One bolt holds the blade set in an air nipper's nose, and the user removes it with hand tools to change blades.
- Measured from the face under the head: steel bush to 3 mm, its 9.5 mm flange under the head, blade pivot between 3.2 and 15.4 mm, second bush ending at 18.6 mm, then a 0.5 mm toothed washer and a 3.2 mm M4 nut.
- The holes in bushes and pivot are 4.1 mm.
- The head lies in a 10 mm recess only 2.2 mm deep, so there is no room for a spanner round it.
- The nut is tightened with 3 N m, and the clamping must last.
- The piston pushes the blade set forward with up to 754 N, carried at both sides of the pivot, two million times a year.
- Oil mist and plastic dust; 1,000 a year.

Shear is modest: 754 N over two sections of a 4 mm shank is 754 / 2 / 12.6 = 30 MPa. Clamping decides the material. At 3 N m an M4 thread pulls about 3.7 kN, some 430 MPa over its 8.8 mm² stress area, so the bolt is 42CrMo4, quenched and tempered, which in thin bar yields at 900 MPa or more. Annealed, it could stretch under this pull and the twist of tightening, and the clamping would be lost.

It is turned from bar. The slender shank is cut in short lengths, each next to the full bar, so that it does not bend away from the tool.

The shank is 28 mm long and passes 5.7 mm beyond the nut. Only its last 10 mm is threaded, so both shear planes fall on plain shank. Its end has a 0.5 mm chamfer to find the far bush.

The head is 9 mm across and 2.5 mm high, which fits the recess and bears on most of the bush's flange. Since no spanner can reach round it, a slot 1.2 mm wide and 1.2 mm deep lets a screwdriver hold it while the nut is turned.

The part in CadQuery (millimetres):

```python
"""Pivot bolt. Origin under the head; the shank points to -Z."""

import cadquery as cq

EDGE = 0.3  # edge break of the head
LEAD = 0.5  # lead-in at the shank's end
BOLT_D = 4
BOLT_L = 28
HEAD_D, HEAD_H, DRIVE_W, DRIVE_DEPTH = 9, 2.5, 1.2, 1.2

shank = cq.Workplane("XY").circle(BOLT_D / 2).extrude(-BOLT_L).faces("<Z").edges().chamfer(LEAD)
head = cq.Workplane("XY").circle(HEAD_D / 2).extrude(HEAD_H).faces(">Z").edges().chamfer(EDGE)

bolt = (
    shank.union(head)
    .faces(">Z")
    .workplane(origin=(0, 0, HEAD_H))
    .rect(2 * HEAD_D, DRIVE_W)
    .cutBlind(-DRIVE_DEPTH)
)

result = bolt
```
